Design the inner end wall of a charcoal grill's firebox. It closes the end, ties the two long walls together and holds the floor. Each grill has two, so 60,000 a year.

Measure down from the rim, sideways from the grill's centreline, and inward from the legs' inner faces, on which this wall lies.

- Long walls: inner faces at ±269, each with M6 screws 30.7 inward, at 40 and 100 down. Their top sheet is 1 thick. A ledge on each, its underside 15 down, ends 2.5 inward of the legs.
- Floor: top face 134 down. Its upturned end lies on this wall, with M6 screws 122 down at ±150.
- Outer cover: M6 screws 200 down, at 0 and ±200. It also hooks over this wall's top edge: its sheet there is 0.8 thick, level with the rim, and its lip hangs to 12 down, starting 1.8 inward.

A charcoal tray at about 540 °C hangs 6.7 inward. Floor and ash pan weigh about 50 N. The grill stands outdoors.

The wall carries little but must stay flat and square beside a fire, so it is one sheet of 0.8 mm DC01 with heat-resistant paint. At 60,000 a year a die blanks and pierces it in one stroke and a brake folds it.

The plate is 538 wide, filling the space between the long walls, and runs from 2.5 to 212 below the rim. That clears the top sheet and takes in the cover's screws at 200. The top edge is plain, so the cover's hook passes over it with 1 between lip and wall.

Each side has a flange folded 42.7 inward, which puts the long-wall screws 12 from its edge. The flanges run only from 20 to 131.5 down. They start 5 below the ledge and stop 2.5 above the floor, so neither needs a notch. Reliefs of 2.5 free the ends of each fold.

All holes are 7 for M6, to absorb folding error across four joined panels. The part is symmetrical about the centreline, so it fits either end.

The model, in CadQuery:

```python
"""End wall, laid flat on its outer face.

The rim is at y = 0 and down is -y; x runs sideways from the centreline,
z inward from the legs' inner faces.
"""

import cadquery as cq

THIN = 0.8
SHEET = 1.0
BEND_R, RELIEF = 1, 2.5
SCREW_HOLE = 7
RIVET_HEAD = 0.5
WIDTH, DEPTH, RIM = 820, 540, 800
WALL_H = 140
EAR_H = 212
RIM_W = 20
LIP = 12
LEG = 45
LEG_DROP = 2.5
LEG_X = WIDTH / 2 - THIN - RIVET_HEAD - LEG / 2
END_X = LEG_X - LEG / 2
EAR_DROPS, CORNER_X, CORNER_DROPS = (12, 106, 200), 333, (40, 100)
LOW_DROP, LOW_YS = EAR_DROPS[-1], (-200, 0, 200)
FLOOR_H, FLOOR_SCREW_H, FLOOR_YS = 5, 12, (-150, 150)
FLOOR_Z = RIM - WALL_H + SHEET + FLOOR_H

half, bottom, reach = DEPTH / 2 - SHEET, FLOOR_Z + RELIEF - RIM, END_X - CORNER_X
length = -RIM_W - bottom

plate = (
    cq.Workplane("XY")
    .moveTo(0, -(LEG_DROP + EAR_H) / 2)
    .rect(2 * half, EAR_H - LEG_DROP)
    .pushPoints(
        [(y, -LOW_DROP) for y in LOW_YS]
        + [(y, FLOOR_Z + FLOOR_SCREW_H - RIM) for y in FLOOR_YS]
    )
    .circle(SCREW_HOLE / 2)
    .extrude(THIN)
)

reliefs = (
    cq.Workplane("XY")
    .pushPoints([(x, (bottom - RIM_W) / 2) for x in (-half, half)])
    .rect(2 * RELIEF, length + 2 * RELIEF)
    .extrude(THIN)
)

flange = (
    cq.Workplane("XZ", origin=(0, -RIM_W, 0))
    .moveTo(half - RELIEF, 0)
    .lineTo(half - THIN - BEND_R, 0)
    .tangentArcPoint((half, THIN + BEND_R), relative=False)
    .lineTo(half, reach + LIP)
    .lineTo(half - THIN, reach + LIP)
    .lineTo(half - THIN, THIN + BEND_R)
    .tangentArcPoint((half - THIN - BEND_R, THIN), relative=False)
    .lineTo(half - RELIEF, THIN)
    .close()
    .extrude(length)
)

corner_holes = (
    cq.Workplane("YZ")
    .pushPoints([(-drop, reach) for drop in CORNER_DROPS])
    .circle(SCREW_HOLE / 2)
    .extrude(DEPTH / 2, both=True)
)

result = (
    plate.cut(reliefs)
    .union(flange)
    .union(flange.mirror("YZ"))
    .cut(corner_holes)
)
```
